Two of these stand on the sloping rear of a toy car, one on each side, and carry a wing and the free-turning cross shaft of a large ornamental gear. Take the rear one of two fixing pins as the origin, with x toward the tail along the slope and y square to it: the other pin is at x -8, the shaft (4.74 mm across) at 16, 48, and the wing hangs on a snap pin at 16, 56 and on the end of a cross axle at 16, 64. All of them run square to this plane, in a layer 8 mm thick. A hand pressing on the gear gives 5 N per upright, straight down, while the slope falls 31.5° to the tail. Holes follow an 8 mm building system (4.9 mm, counterbored 6 x 0.8), and the part should be useful in other models too; 200,000 a year.

The shaft stands 16 mm behind the pins and 48 mm above them. Two bends of 45° cover that step: the diagonal runs from 0, 0 to 16, 16, so the mast's holes land on the 8 mm grid again.

It is an ABS beam, 7.4 mm wide and 7.8 mm thick, moulded between two plates without slides. Between the holes it is cored 2.9 mm deep from both faces. The mast has six pin holes, of which one is the shaft's bearing, and a cross hole on top that grips the wing's axle. The foot ends in another cross hole.

The diagonal has a slot of 12.6 x 4.9 mm, which takes a pin in other models but makes this the weak section, with walls of 1.25 mm. The moment there is about 140 N mm. It pulls on the walls with 23 N, or 2.6 MPa, and the shear bends them by some 6 MPa more. ABS carries that easily.

CAD program (CadQuery, mm):

```python
"""Wing upright."""

from math import cos, hypot, radians, sin, sqrt, tan
import cadquery as cq

PITCH = 8
BEAM_W, BEAM_H = 7.4, 7.8
HOLE_D, HOLE_LAND, RECESS_D, RECESS_H = 4.9, 3, 6, 0.8
DRAFT, BORE_DRAFT = 1, 0.6
POCKET_W, POCKET_RING, POCKET_H = 5.2, 7.2, 2.9
SOCKET_D, SOCKET_ARM = 4.68, 1.84  # grips the tips of the cross
UPRIGHT_BENDS = (45, 45)
UPRIGHT_RUN, UPRIGHT_SLOT = hypot(2 * PITCH, 2 * PITCH), 12.6


def polar(length, angle):
    return cq.Vector(length * cos(radians(angle)), length * sin(radians(angle)), 0)


def lean(height, angle=DRAFT):
    return height * tan(radians(angle))


def cross(across, arm, z):
    """The outline of a cross with round tips and 0.4 fillets in its corners, at height z."""
    r, a, f = across / 2, arm / 2, 0.4
    tip = sqrt(r**2 - a**2)
    mid = a + f * (1 - sqrt(0.5))
    section = cq.Workplane("XY", origin=(0, 0, z)).moveTo(tip, -a)
    for c, s in [(1, 0), (0, 1), (-1, 0), (0, -1)]:

        def at(x, y):
            return (x * c - y * s, x * s + y * c)

        section = (
            section.threePointArc(at(r, 0), at(tip, a))
            .lineTo(*at(a + f, a))
            .threePointArc(at(mid, mid), at(a, a + f))
            .lineTo(*at(a, tip))
        )
    return section.close().val()


def pin_hole():
    """Along z, with a lead-in and a recess for a pin's collar or bead at both ends."""
    floor = BEAM_H / 2 - RECESS_H
    mouth = [(HOLE_D / 2, HOLE_LAND / 2), (HOLE_D / 2 + 0.03, floor), (RECESS_D / 2 - 0.03, floor), (RECESS_D / 2, PITCH / 2)]
    foot = [(r, -z) for r, z in mouth[::-1]]
    return (
        cq.Workplane("XZ")
        .polyline([(0, -PITCH / 2), *foot, *mouth, (0, PITCH / 2)])
        .close()
        .revolve(360, (0, 0, 0), (0, 1, 0))
    )


def axle_hole(half=PITCH / 2):
    """Along z: tightest at z = 0, and opening toward its mouths."""
    wider = 2 * lean(half, BORE_DRAFT)
    sections = [
        cross(SOCKET_D + wider, SOCKET_ARM + wider, -half),
        cross(SOCKET_D, SOCKET_ARM, 0),
        cross(SOCKET_D + wider, SOCKET_ARM + wider, half),
    ]
    return cq.Workplane(obj=cq.Solid.makeLoft(sections, True))


def run(start, angle, holes):
    return [start + polar(k * PITCH, angle) for k in range(holes)]


foot = run(cq.Vector(-2 * PITCH, 0, 0), 0, 3)
mast = run(polar(UPRIGHT_RUN, UPRIGHT_BENDS[0]), sum(UPRIGHT_BENDS), 7)

# upper half of the beam, along its three centre lines
legs = [(foot[0], foot[-1], 0), (foot[-1], mast[0], UPRIGHT_BENDS[0]), (mast[0], mast[-1], sum(UPRIGHT_BENDS))]
body = cq.Workplane("XY")
for a, b, angle in legs:
    body = body.union(
        cq.Workplane("XY", origin=(a + b) * 0.5)
        .slot2D((b - a).Length + BEAM_W, BEAM_W, angle)
        .extrude(BEAM_H / 2, taper=DRAFT)
    )

# cored out between the holes
rings = (
    cq.Workplane("XY")
    .pushPoints(foot + mast)
    .circle(POCKET_RING / 2 + lean(PITCH / 2))
    .extrude(PITCH / 2, taper=DRAFT)
)
for a, b, angle in (legs[0], legs[2]):
    pockets = (
        cq.Workplane("XY", origin=(a + b) * 0.5)
        .transformed(rotate=(0, 0, angle))
        .workplane(offset=BEAM_H / 2)
        .rect((b - a).Length, POCKET_W)
        .extrude(-POCKET_H, taper=DRAFT)
        .cut(rings)
    )
    body = body.cut(pockets)

# long hole in the sloping leg, with its recess
flat = cq.Workplane("XY", origin=mast[0] * 0.5)
body = body.cut(flat.slot2D(UPRIGHT_SLOT, HOLE_D, UPRIGHT_BENDS[0]).extrude(PITCH / 2, taper=-DRAFT))
body = body.cut(
    cq.Workplane("XY", origin=mast[0] * 0.5)
    .workplane(offset=BEAM_H / 2 - RECESS_H)
    .slot2D(UPRIGHT_SLOT + RECESS_D - HOLE_D, RECESS_D, UPRIGHT_BENDS[0])
    .extrude(2 * RECESS_H)
)

body = body.mirror("XY", union=True)

# pin holes, and a cross hole at each end
pin = pin_hole()
for spot in foot[1:] + mast[:-1]:
    body = body.cut(pin.translate(spot))

axle = axle_hole()
for spot, angle in [(foot[0], 0), (mast[-1], sum(UPRIGHT_BENDS))]:
    body = body.cut(axle.rotate((0, 0, 0), (0, 0, 1), angle).translate(spot))

result = body
```
